Two 6201 bearings (12 x 32 x 10 mm) carry a pulley shaft that turns at up to 3,000 rpm. The front bearing's inner ring rests against a 16 mm collar on the shaft. The rear one is pressed on afterwards over a 12.01 mm journal, and a circlip then holds it.

We need a part between the two inner rings that keeps them 22 mm apart and takes the pressing force, about 1 kN at most. The inner rings are 18.4 mm outside. A fixed sleeve of 27 mm bore surrounds the space and keeps the outer rings 22 mm apart too; the part must not touch it. The bearings are greased and shielded. Two a year.

If nothing stood between the inner rings, the force that presses on the rear bearing would have to be stopped through its outer ring, and so through the balls. A plain ring sends it from one inner ring to the other and into the collar.

The ring is 22 mm long. Its 12.2 mm bore slides freely over the 12.01 mm journal. The outside is 16 mm, the same as the collar, so it bears only on the inner rings and stays 5.5 mm clear of the sleeve around it.

The wall's section is 84 mm², so 1 kN gives 12 N/mm². Strength decides nothing here; length and square ends do. Were the ring shorter than the sleeve, the outer rings could close on the sleeve first, and the balls would take the force after all.

I turn it from 303 stainless bar, part it off a little long, and face the parted end square until the ring is 0 to 0.03 mm longer than its sleeve. The steel cuts cleanly and needs no coating that would change the length.

CAD program (build123d, mm):

```python
"""Shaft spacer. The rear bearing is pressed up to it, so the balls bear none of that force"""

from build123d import *

SHAFT_COLLAR = 16
SHAFT_JOURNAL = 12
BEARING_W = 10
BEARING_YS = (156.5, 188.5)
LOW = (Align.CENTER, Align.CENTER, Align.MIN)


def ring(outside, bore, length):
    with BuildPart() as piece:
        Cylinder(outside / 2, length, align=LOW)
        Hole(bore / 2)
    return piece.part


BEARING_GAP = BEARING_YS[1] - BEARING_YS[0] - BEARING_W
SHAFT_SPACER = (SHAFT_COLLAR, SHAFT_JOURNAL + 0.2, BEARING_GAP)

result = ring(*SHAFT_SPACER)
```
